This part carries a mower's cutter motor and slides 40 mm down from the position described.

Datum: motor axis; motor face z = 0, up positive.
- Motor: 57 x 58 mm, 80 °C; 22 mm pilot, 2 mm deep; four M4 threads at radius 20. Seal its face with a 50 x 2 mm O-ring.
- Drum round it, which turns at a fixed height: radius 31 to 40, lower end z = 12.
- Nut on the part's inside at 0°, reaching radius 46; screws at z = 50.7 and 62.3.
- Fixed guide, z = 2 to 33: bore radius 49; grooves 3.7 mm wide, to radius 51.6, at 50°, 180° and 310°. Above ledges at z = 25 they are 9 mm wide. A slot at 0°, 7 mm wide and to radius 51.5, clears the heads of the nut's screws.
- At the bottom of travel the part rests on these ledges: 300 N shock.
- Blade shield below: 58 mm bore, four screws at radius 34, first at 20°.
- Eight 1.7 mm cores climb inside at 90°, outside radius 41.
- 30,000 a year.

The drum, the nut and the guide leave a narrow ring for the wall, so it runs from radius 46 at the rim to 48.4. Glass-filled nylon stays stiff at 80 °C and slides well. Moulding forms all the details at once. The outside has no taper, so the fit in the guide is the same over the whole travel.

Three ribs, 3.4 mm wide, run in the 3.7 mm grooves. Each ends in a head 8 mm wide whose underside is at z = 65. After 40 mm of travel it meets the ledge at z = 25, and the shock goes into the guide and not into the nut.

The floor is 3 mm thick. A ring 1.5 mm high under it backs up the O-ring's groove and centres the shield. The four shield bosses end at z = 9.5, which is 2.5 mm below the drum. Two hooked ribs hold the eight cores side by side against the wall, clear of the drum's thread.

The model, in CadQuery:

```python
"""Motor cup. Here the motor's face is at z = 81.5, not at 0 as in the brief."""

import math
import cadquery as cq

CUP_Z, CUP_TOP, CUP_R, CUP_RIBS, MOTOR_SCREW_R, SHIELD_SCREW_R = 78.5, 148, 48.4, (50, 180, 310), 20, 34
MOTOR_SCREW_R, SHIELD_SCREW_R = 20, 34
RIB_HEAD_W, RIB_HEAD_Z = 8, CUP_TOP - 1.5  # each of the cup's ribs ends in a head, which stands on a ledge of the guide at the lowest step
NUT_Z = 138
DRAFT = math.tan(math.radians(0.6))
ROOT_R = 0.8


def turned(*points):
    """A section (radius, z) revolved about Z."""
    return cq.Workplane("XZ").polyline(points).close().revolve(360, (0, 0, 0), (0, 1, 0))


def peg(d, z0, z1, draft=0.6):
    """A round boss or core pin that is d across at z0 and narrows toward z1."""
    h = abs(z1 - z0)
    return cq.Solid.makeCone(d / 2, d / 2 - h * math.tan(math.radians(draft)), h, cq.Vector(0, 0, z0), cq.Vector(0, 0, z1 - z0))


def rod(d, z0, z1):
    return cq.Workplane("XY", origin=(0, 0, z0)).circle(d / 2).extrude(z1 - z0)


def pilot(screw, z0, z1):
    """The cored hole for a thread-forming screw, with its lead-in at z0."""
    way, r = math.copysign(1, z1 - z0), 0.4 * screw
    return turned((0, z0), (r + 0.4, z0), (r, z0 + way * 0.6), (r - abs(z1 - z0) * DRAFT * 0.9, z1), (0, z1))


def around(solid, radius, start):
    """Four copies of a solid, evenly spaced about Z."""
    return cq.Workplane("XY").polarArray(radius, start, 360, 4).eachpoint(lambda loc: solid.moved(loc))


SHIELD_PILOT_R = 29
NUT_SCREW_ZS = (NUT_Z - 5.8, NUT_Z + 5.8)


def lead_hook():
    """One of the two ribs that keep the cutter lead flat on the cup's wall, clear of the drum's thread."""

    def section(z, g):
        points = [(47 + g, 7.7 - g), (47 + g, 8.9 + g), (41.3 - g, 8.9 + g), (41.3 - g, 5.4 - g), (42.3 + g, 5.4 - g), (42.3 + g, 7.7 - g)]
        return [cq.Vector(x, y, z) for x, y in points]

    low = CUP_Z + 2
    top, foot = section(CUP_TOP, 0), section(low, (CUP_TOP - low) * math.tan(math.radians(0.52)))
    walls = [[top[i - 1], top[i], foot[i], foot[i - 1]] for i in range(len(top))]
    faces = [cq.Face.makeFromWires(cq.Wire.makePolygon(points, close=True)) for points in (top, foot, *walls)]
    return cq.Workplane(obj=cq.Solid.makeSolid(cq.Shell.makeShell(faces)))


def in_rib_corner(edge):
    """Whether an edge lies in an inside corner of a rib or its head, above the rib's foot."""
    at = edge.Center()
    r, turn = math.hypot(at.x, at.y), math.atan2(at.y, at.x)
    aside = min(abs(r * math.sin(turn - math.radians(rib))) for rib in CUP_RIBS)
    return CUP_Z + 5 < at.z < CUP_TOP - 0.1 and aside > 1 and (48 < r < 48.6 or (r < 50.5 and aside < 2))


# the cup's outside, with its ribs
cup = rod(2 * CUP_R, CUP_Z, CUP_TOP)
for width, low in ((3.4, CUP_Z + 4), (RIB_HEAD_W, RIB_HEAD_Z)):
    rib = cq.Workplane("XY", origin=(CUP_R + 0.3, 0, low)).box(4.6, width, CUP_TOP - low, centered=(True, True, False))
    for turn in CUP_RIBS:
        cup = cup.union(rib.rotate((0, 0, 0), (0, 0, 1), turn))
cup = cup.edges().filter(in_rib_corner).fillet(0.5)

# the inside, with the hooks for the lead
cavity = cq.Workplane(obj=peg(2 * CUP_R - 4.8, CUP_TOP, CUP_Z + 3, draft=0.55)).faces("<Z").edges().fillet(1.5)
cup = cup.cut(cavity)
hook = lead_hook().rotate((0, 0, 0), (0, 0, 1), 90).intersect(rod(2 * CUP_R - 2, CUP_Z, CUP_TOP))
cup = cup.union(hook).union(hook.mirror("YZ"))

# the bosses for the shield's screws
cup = cup.union(around(peg(7.6, CUP_Z + 1, CUP_Z + 12.5), SHIELD_SCREW_R, 20))
cup = (
    cup.edges("%CIRCLE")
    .filter(lambda e: e.radius() < 4 and abs(e.Center().z - (CUP_Z + 3)) < 0.01)
    .fillet(ROOT_R)
)

# the ring under the floor and the groove above it
cup = cup.union(turned((24.4, CUP_Z), (24.5, CUP_Z - 1.5), (SHIELD_PILOT_R - 0.3, CUP_Z - 1.5), (SHIELD_PILOT_R - 0.2, CUP_Z)))
cup = cup.cut(turned((24.75, CUP_Z + 3), (24.8, CUP_Z + 1.5), (27.4, CUP_Z + 1.5), (27.45, CUP_Z + 3)))

# the holes
cup = (
    cup.cut(rod(22.1, CUP_Z, CUP_Z + 3))
    .cut(around(rod(4.4, CUP_Z, CUP_Z + 3).val(), MOTOR_SCREW_R, 45))
    .cut(around(pilot(3.5, CUP_Z, CUP_Z + 10.5).val(), SHIELD_SCREW_R, 20))
    .cut(cq.Workplane("YZ", origin=(CUP_R - 4, 0, 0)).pushPoints([(0, z) for z in NUT_SCREW_ZS]).circle(1.6).extrude(5))
)

result = cup
```
